A waterproof case for card slabs needs its top shell, 20,000 a year, for -40 to 80 °C and IP67. Measure from the centre of the 244 x 185 mm opening, at the rim, y forward. Slabs reach 23 mm above the rim, under a soft pad that needs 10 mm more. The base's tongue, 3.5 mm wide and 4.6 to 5.3 mm high, runs 5.75 mm outside the opening and must squeeze a 7 mm sponge cord, which pushes back with up to 0.3 N/mm. Base knuckles fill x 44-54.5, 64-73.5 and 85-101.5 each side, on 3 mm pins at y -113, rim height. Latch links 30.2 mm wide hang on 3 mm pins at x ±75, y 98.5, 18.5 mm up, and pull 65 N each. Springy fingers on the links, 28.6 mm across their tips and 17.5 mm from the pin, must snap past the lid and hold the links 33° open. The lid stops 100° open against the base at x ±76.5. The case also stands on its rear, where the base's feet reach y -120.5. Another case's feet, 29 x 23 x 4.5 mm, land at x ±75, y ±72. It also carries an 89 x 45 mm label and takes 5 mm padlock shackles at x ±99.5, y 109.

Impact-copolymer PP is injection-moulded with 3.5 mm walls, through a sprue that the label hides. The room inside is 33 mm deep.

Six U-shaped ribs, 4.3 to 5 mm thick, do several jobs. They stand 4.5 mm above the crown, and the outer four locate the feet of the case above. At the front their legs wrap down as fins, and the outer two pairs carry the latch pins and the beads that hold the links open. Such thick ribs may leave sink marks.

The cord's groove is 6.4 mm wide, so it grips the 7 mm cord, and 9.5 mm deep. With the flanges touching, 4.2 to 4.9 mm remains for the cord, so a stack can't flatten it.

The hinge knuckles have windows on alternate sides, which let the mould halves form the bore. Lugs on the outermost ones stop the lid at 100° and serve as feet when the case stands on its rear edge. The padlock corners are 6.5 mm high, cored from below, with 6.5 mm holes. A raised frame protects the label's edge.

CAD program (CadQuery, mm):

```python
"""Lid."""

from math import radians, tan
import cadquery as cq

INSIDE_L, INSIDE_W, CORNER_R = 244, 185, 15.5
WALL = 3.5
LID_H, LID_DRAFT, LID_EDGE = 36.5, 6, 12
BASE_H = 122.5
BAND = 12
BAND_H = 13
RIM_DRAFT, RIB_DRAFT = 2, 0.5
BRIM_Y = 116  # the flange between the latches
LOCK_Y, LOCK_H, LOCK_R = 114.5, 6.5, 24  # the padlock corners
LOCK_HOLE, LOCK_AT = 6.5, (99.5, 109)  # for a 5 mm shackle
LOCK_POCKET, LOCK_SLOT = [(107, 108.5), (120, 105), (129.5, 93)], (93, 107.5)  # coring
DIMPLE_D, DIMPLE_H = 5, 1.5  # where the sprue is drilled off
BAND_Y = INSIDE_W / 2 + BAND
SEAL_OFFSET = 5.75
GROOVE_W = 6.4
GROOVE_H = 9.5
RIB_PITCH, RIB_SPAN, RIB_T, RIB_H = 75, 40.5, 5, 41
RIB_START, RIB_R = 55, 12
FIN_Y, FIN_BEVEL, SHORT_FIN_Y, SHORT_FIN_BEVEL = 114, 14, 101.5, 10
FRAME_L, FRAME_W, FRAME_R, FRAME_T, FRAME_H = 100, 56, 10.5, 5, 2.5
BAY_IN, BAY_OUT = RIB_PITCH - RIB_SPAN / 2, RIB_PITCH + RIB_SPAN / 2
BAY = BAY_IN + RIB_T, BAY_OUT - RIB_T  # the room for a latch
PIN_HOLE = 3.2
HINGE_PIN = (72, 16)
HINGE_Y = -113
KNUCKLE_R = 5.5
LID_KNUCKLES = [(25, 33, 39, 44), (54.5, 60, 64), (73.5, 79, 85)]
HINGE_END, HINGE_END_SLANT, HINGE_ROOT = 101.5, 20, 1.5 - BAND_Y
STAND, LUG_H, LUG_X = 120.5, 8.5, (74, 79)  # the lid's lugs are feet and opening stops
LINK_AT = (98.5, 18.5)
BEAD_R = 1.7
FIN_BEAD_Y = 112.1
FIN_BEAD_Z = 13


def rounded(length, width, radius):
    """A rectangle with rounded corners."""
    return cq.Sketch().rect(length, width).vertices().fillet(radius).reset()


def outline(offset):
    """The opening's outline, grown by offset."""
    return rounded(INSIDE_L + 2 * offset, INSIDE_W + 2 * offset, CORNER_R + offset)


def tub(offset, height, draft, edge=0):
    """The outline, tapering up over height, with its far edge rounded."""
    body = cq.Workplane().placeSketch(outline(offset)).extrude(height, taper=draft)
    return body.faces(">Z").edges().fillet(edge) if edge else body


def ring(offset, width, height):
    """A groove round the rim, with 1 degree of draft on both flanks."""
    inner = offset - width / 2 + height * tan(radians(1))
    core = tub(inner, height, 1).rotate((0, 0, 0), (1, 0, 0), 180).translate((0, 0, height))
    return tub(offset + width / 2, height, 1).cut(core)


def profile(*corners):
    """A sketch through corners (u, v), or (u, v, radius) where one is rounded."""
    points = [c[:2] for c in corners]
    sketch = cq.Sketch().polygon(points + points[:1])
    for c in corners:
        if len(c) == 3:
            corner = cq.selectors.NearestToPointSelector((c[0], c[1], 0))
            sketch = sketch.reset().vertices(corner).fillet(c[2])
    return sketch.reset()


def both_ways(sketch, reach, draft):
    """A sketch drawn out to both sides of the XY plane, with draft from there."""
    return cq.Workplane().placeSketch(sketch).extrude(reach, taper=draft).mirror("XY", union=True)


def rib(prism, x0, x1):
    """The part of a prism along X from x0 to x1, thinning both ways from the parting."""
    plan = profile((x0, -INSIDE_W), (x1, -INSIDE_W), (x1, INSIDE_W), (x0, INSIDE_W))
    return prism.intersect(both_ways(plan, BASE_H, RIB_DRAFT))


def pair(body):
    """The body, and its mirror image on the left."""
    return body.mirror("YZ", union=True)


def knuckles(rows):
    """One hinge's knuckles with their webs. The hinge's ends slant."""
    start, lean = HINGE_END - HINGE_PIN[0], BAND * tan(radians(HINGE_END_SLANT))
    plan = profile((start + lean, HINGE_Y - BAND), (HINGE_END - lean, HINGE_Y - BAND),
                   (HINGE_END + lean, HINGE_Y + BAND), (start - lean, HINGE_Y + BAND))
    prism = (
        cq.Workplane("YZ")
        .moveTo(HINGE_Y, 0)
        .circle(KNUCKLE_R)
        .extrude(HINGE_END)
        .polyline([(HINGE_Y, 0), (HINGE_ROOT, 0), (HINGE_ROOT, 5), (HINGE_Y + KNUCKLE_R, 4), (HINGE_Y, 4)])
        .close()
        .extrude(HINGE_END)
        .intersect(both_ways(plan, BAND_H, RIM_DRAFT))
    )
    body = cq.Workplane()
    for row in rows:
        body = body.union(rib(prism, row[0], row[-1]))
    return body


def windows(rows):
    """The hinge's windows. They alternate, so that the mould's halves form the bore."""
    r = PIN_HOLE / 2
    body = cq.Workplane()
    for row in rows:
        for i, (x0, x1) in enumerate(zip(row, row[1:])):
            side = 1 if i % 2 else -1
            body = body.union(
                cq.Workplane("YZ", origin=(x0, 0, 0))
                .moveTo(HINGE_Y, 0)
                .circle(r)
                .extrude(x1 - x0)
                .polyline([(HINGE_Y - r, 0), (HINGE_Y + r, 0),
                           (HINGE_Y + r + 0.3, side * 6), (HINGE_Y - r - 0.3, side * 6)])
                .close()
                .extrude(x1 - x0)
            )
    return body


def u_rib(short_leg=False):
    """A U on the lid's face whose legs wrap over the edge as fins."""
    def fin(y, bevel):
        side = profile((0, 0), (y, 0), (y - 0.5, RIB_H - bevel, 6), (y - 0.5 - bevel, RIB_H, 6), (0, RIB_H))
        return cq.Workplane("YZ", origin=(-RIB_SPAN, 0, 0)).placeSketch(side).extrude(2 * RIB_SPAN)

    outer, inner, end = RIB_SPAN / 2, RIB_SPAN / 2 - RIB_T, RIB_START + 100
    plan = profile((outer, end), (inner, end),
                   (inner, RIB_START + RIB_T, RIB_R - RIB_T), (-inner, RIB_START + RIB_T, RIB_R - RIB_T),
                   (-inner, end), (-outer, end),
                   (-outer, RIB_START, RIB_R), (outer, RIB_START, RIB_R))
    body = (
        cq.Workplane()
        .placeSketch(plan)
        .extrude(RIB_H + 1, taper=RIB_DRAFT)
        .intersect(fin(FIN_Y, FIN_BEVEL))
    )
    if short_leg:
        body = body.cut(
            cq.Workplane("YZ")
            .moveTo(RIB_START + 60, 0)
            .rect(100, 100)
            .extrude(-RIB_SPAN)
            .cut(fin(SHORT_FIN_Y, SHORT_FIN_BEVEL))
        )
    crest = [f for f in body.faces().vals() if f.normalAt().z > 0.012]
    crest_edges = [e for f in crest for e in f.Edges()]
    border = [e for e in crest_edges if e.Center().z > 1 and sum(e.isSame(other) for other in crest_edges) == 1]
    return body.newObject(border).fillet(0.8)


def flange(corner_h):
    """The flange beside the latches: the brim over the handle and two padlock corners."""
    corners = (
        cq.Workplane()
        .placeSketch(rounded(INSIDE_L + 2 * BAND, 2 * LOCK_Y, LOCK_R))
        .extrude(corner_h, taper=RIM_DRAFT)
        .faces(">Z")
        .edges()
        .fillet(1)
        .cut(cq.Workplane().box(2 * BAY_OUT - RIB_T, 3 * LOCK_Y, 3 * corner_h))
    )
    brim = (
        cq.Workplane()
        .placeSketch(rounded(2 * (BAY_IN + RIB_T) - 1, 2 * BRIM_Y, 3))
        .extrude(WALL, taper=RIM_DRAFT)
    )
    front = (
        cq.Workplane()
        .box(2 * INSIDE_L, INSIDE_W, 4 * corner_h, centered=(True, False, True))
        .translate((0, INSIDE_W / 2 - CORNER_R, 0))
    )
    holes = (
        cq.Workplane(origin=(0, 0, -1))
        .pushPoints([LOCK_AT, (-LOCK_AT[0], LOCK_AT[1])])
        .circle(LOCK_HOLE / 2)
        .extrude(corner_h + 2)
    )
    return corners.union(brim).intersect(front).cut(holes)


def touches(body, point):
    """Whether a point lies on the body."""
    return body.val().distance(cq.Vertex.makeVertex(*point.toTuple())) < 0.01


crown = tub(WALL, LID_H, LID_DRAFT, LID_EDGE)
band = (
    crown.union(tub(BAND, BAND_H, RIM_DRAFT, 1.5))
    .edges(cq.selectors.BoxSelector(
        (-INSIDE_L / 2 - WALL, -INSIDE_W / 2 - WALL, BAND_H - 0.1),
        (INSIDE_L / 2 + WALL, INSIDE_W / 2 + WALL, BAND_H + 0.1),
        boundingbox=True,
    ))
    .fillet(1.5)
)

# Ribs: three at the front, three at the rear, whose outermost legs are short
u = u_rib()
short_u = u_rib(short_leg=True).rotate((0, 0, 0), (0, 0, 1), 180)
ribs = (
    pair(u.union(short_u).translate((RIB_PITCH, 0, 0)))
    .union(u)
    .union(u.rotate((0, 0, 0), (0, 0, 1), 180))
)
lid = crown.union(ribs)
feet = []
for e in lid.edges().vals():
    middle = e.positionAt(0.5)
    if middle.z > 1 and touches(crown, middle) and touches(ribs, middle):
        feet.append(e)
lid = lid.newObject(feet).fillet(1)

# Half-round beads on both sides of both latch bays
beads = pair(
    cq.Workplane()
    .pushPoints([(x, FIN_BEAD_Y) for x in BAY])
    .circle(BEAD_R)
    .extrude(FIN_BEAD_Z, taper=RIB_DRAFT)
)
lid = lid.union(band).union(flange(LOCK_H)).union(beads)

# Label frame
frame_hole = (
    cq.Workplane(origin=(0, 0, LID_H))
    .placeSketch(rounded(FRAME_L - 2 * FRAME_T, FRAME_W - 2 * FRAME_T, FRAME_R - FRAME_T))
    .extrude(FRAME_H)
)
frame = (
    cq.Workplane(origin=(0, 0, LID_H))
    .placeSketch(rounded(FRAME_L, FRAME_W, FRAME_R))
    .extrude(FRAME_H)
    .cut(frame_hole)
    .faces(">Z")
    .edges()
    .fillet(0.8)
)
around_frame = cq.selectors.BoxSelector(
    (-FRAME_L / 2 - 1, -FRAME_W / 2 - 1, LID_H - 0.1),
    (FRAME_L / 2 + 1, FRAME_W / 2 + 1, LID_H + 0.1),
    boundingbox=True,
)
inside_frame = cq.selectors.BoxSelector(
    (-FRAME_L / 2 + 1, -FRAME_W / 2 + 1, LID_H - 0.1),
    (FRAME_L / 2 - 1, FRAME_W / 2 - 1, LID_H + 0.1),
    boundingbox=True,
)
lid = lid.union(frame).edges(around_frame - inside_frame).fillet(1)

# Hinges and stop lugs
lug = profile((HINGE_ROOT, 0), (HINGE_ROOT, LUG_H), (0.1 - STAND, LUG_H, 1), (-STAND, 0), (HINGE_Y - 4, -3), (HINGE_Y, 0))
lug = rib(cq.Workplane("YZ").placeSketch(lug).extrude(HINGE_END), *LUG_X)
lid = lid.union(pair(knuckles(LID_KNUCKLES).union(lug)))
lid = lid.cut(pair(windows(LID_KNUCKLES)))

# Room, seal groove, latch pin holes, coring
lid = lid.cut(tub(0, LID_H - WALL, LID_DRAFT, LID_EDGE - WALL))
lid = lid.cut(ring(SEAL_OFFSET, GROOVE_W, GROOVE_H))
lid = lid.cut(pair(
    cq.Workplane("YZ", origin=(BAY_IN, 0, 0))
    .moveTo(*LINK_AT)
    .circle(PIN_HOLE / 2)
    .extrude(BAY_OUT - BAY_IN)
))
arc = cq.Edge.makeThreePointArc(*(cq.Vector(x, y, 0) for x, y in LOCK_POCKET))
center, radius = arc.arcCenter(), arc.radius()
near, far = (
    [center + (cq.Vector(x, y, 0) - center) * (r / radius) for x, y in LOCK_POCKET]
    for r in (radius - 2, radius + 2)
)
lid = lid.cut(pair(
    cq.Workplane()
    .moveTo(far[0].x, far[0].y)
    .threePointArc(far[1], far[2])
    .tangentArcPoint(near[2], relative=False)
    .threePointArc(near[1], near[0])
    .tangentArcPoint(far[0], relative=False)
    .close()
    .moveTo(*LOCK_SLOT)
    .slot2D(8, 2, 90)
    .extrude(LOCK_H - 3, taper=1)
))
lid = lid.cut(cq.Workplane(obj=cq.Solid.makeCone(0, DIMPLE_D / 2, DIMPLE_H, cq.Vector(0, 0, LID_H - DIMPLE_H))))

result = lid
```
